Each of the breaker's three poles is worked by a forked lever on the common main shaft. The lever has two cheeks of 8 mm S355 plate, each with a 46 mm hole at the shaft and an eye 80 mm from it. What's missing is the hub that joins the cheeks and drives them from the shaft.

The shaft is 34.95 mm across. Levers and bearings are pushed onto it in turn from its ends, so the lever must slide on complete and be made fast afterwards. Between the cheeks swings a sleeve 29.6 mm wide, which must not jam. A collar on the sleeve passes 51 mm from the shaft's axis; stay within 45 mm.

With the breaker closed, the sleeve pushes with 1680 N, mostly across the lever. At its 76 mm distance from the shaft that is 128 N m. The lever must not work loose or shift its angle in 10,000 operations. Quantity: 1,200 a year.

The hub spaces two cheeks and carries 128 N m into the shaft. I weld the cheeks to it, so it is S355 like them, turned from bar.

The middle is 56 mm across and 30 mm long, which gives the 29.6 mm sleeve 0.4 mm of play. On each side a spigot, 45.8 mm across and 8 mm long, enters a cheek's hole. The shoulder, about 5 mm high, holds the cheek square while it is welded.

The lever has to slide along the shaft, so it is pinned there, through a 12 mm cross hole in the middle. The wall is 10.5 mm thick at that point: 128 N m at 22.8 mm radius puts 2.8 kN on each side of the pin, and 2.8 kN on 12 × 10.5 mm is 22 MPa. The hole points along the lever. The load acts mostly across it, so the matching hole in the shaft lies where bending stresses the shaft least.

Welding pulls the hub out of true, so the 35 mm bore and the cross hole are finished afterwards.

CAD program (CadQuery, mm):

```python
"""Lever hub."""

import cadquery as cq

LOOSE = 0.2
MAIN_D = 35
FORK_GAP, FORK_T, HUB_D, HUB_SPIGOT = 30, 8, 56, 46

spigots = cq.Workplane("XY").cylinder(FORK_GAP + 2 * FORK_T, (HUB_SPIGOT - LOOSE) / 2)

result = (
    cq.Workplane("XY")
    .cylinder(FORK_GAP, HUB_D / 2)
    .union(spigots)
    .faces("<Z or >Z")
    .edges()
    .chamfer(0.5)
    .faces(">Z")
    .workplane(origin=(0, 0, 0))
    .hole(MAIN_D)
    .cut(cq.Workplane("YZ").circle(12 / 2).extrude(HUB_D, both=True))
)
```
